In a small walking robot, each leg has a long slot that slides up and down on a fixed 2 mm steel cross rod. Bare wire would rattle in the slot, so something must fill the gap and take the rubbing.

- From the robot's middle, a steel bracket ends at 17 mm, with the rod passing loosely through it.
- The leg, with its side play, occupies 19.8 to 26 mm. Its crank pin's play also lets it lean up to 2.5 mm farther out at the rod.
- Its slot is 5.3 mm wide. It slides 14 mm and tilts up to 8 degrees each way, 1.5 times a second, dry.
- The rod is plain, with no groove or shoulder, and must not wander endwise.
- Side force is 3 N at most.
- A ten-year-old fits the part by hand, with under 80 N, and may pick it up either way round.

Two per robot make 100,000 a year.

One plain bush can do both jobs if it is long enough. At 9 mm it starts against the bracket and ends at 26 mm, so the leg rides on it over its full side play. Leaned right out, the leg still has about 3 mm of sleeve in its slot. One on each side traps the bracket between them, which keeps the rod from wandering.

The outside is 5 mm, 0.3 mm less than the slot. HDPE slides dry on the leg and is soft enough to stretch over a plain rod.

Gripping over all 9 mm would be too stiff for a child. The bore holds the rod only over 1.8 mm in the middle, at 1.92 mm; toward each end it opens to 2.05 mm and just guides. I estimate 37 N to push it on, to be tested.

Both halves are alike, so there is no wrong way round. That also puts the mould's parting at the waist. The gate goes on an end face, where the leg doesn't rub.

CAD program (CadQuery, mm):

```python
"""Guide sleeve. The rod runs along z; z = 0 is the sleeve's middle, 21.5 mm from the robot's middle."""

import math
import cadquery as cq

PRESS_BORE = 1.92
LEAD_IN = 0.3
GRIP_L, RELIEF_BORE = 1.8, 2.05  # a push-on piece grips a plain rod over this length only, so that a hand can seat it
DRAFT, FINE_DRAFT = 1, 0.6
COLLAR_D = 5
GUIDE_SLEEVE_L = 9  # from the bracket right through the slot; to slip off, the leg would have to lean out twice as far as it can


def tan(degrees):
    return math.tan(math.radians(degrees))


def slab(outline, thickness, edge):
    """An outline grown to both sides of the mould's parting, with draft and rounded outer edges."""
    return (
        outline.extrude(thickness / 2, taper=DRAFT)
        .faces(">Z").edges().fillet(edge)
        .mirror("XY", union=True)
    )


def widening(length):
    """How much a drafted pin or shaft gains in diameter over this length."""
    return 2 * length * tan(FINE_DRAFT)


def rod_socket(relief, grip):
    """A bore for a rod, from its mouth at z = 0: a lead-in, a length that only guides, and one that grips"""
    loose, tight = RELIEF_BORE / 2, PRESS_BORE / 2
    return (
        cq.Workplane("XZ")
        .polyline([(0, 0), (tight + LEAD_IN, 0), (loose + widening(relief) / 2, LEAD_IN), (loose, relief - 0.1), (tight, relief),
                   (tight, relief + grip), (0, relief + grip)])
        .close()
        .revolve(360, (0, 0, 0), (0, 1, 0))
    )


length = GUIDE_SLEEVE_L

outline = cq.Workplane("XY").circle(COLLAR_D / 2)
half_bore = rod_socket((length - GRIP_L) / 2, GRIP_L).translate((0, 0, -length / 2))
bush = slab(outline, length, 0.4).cut(half_bore).cut(half_bore.mirror("XY"))

result = bush
```
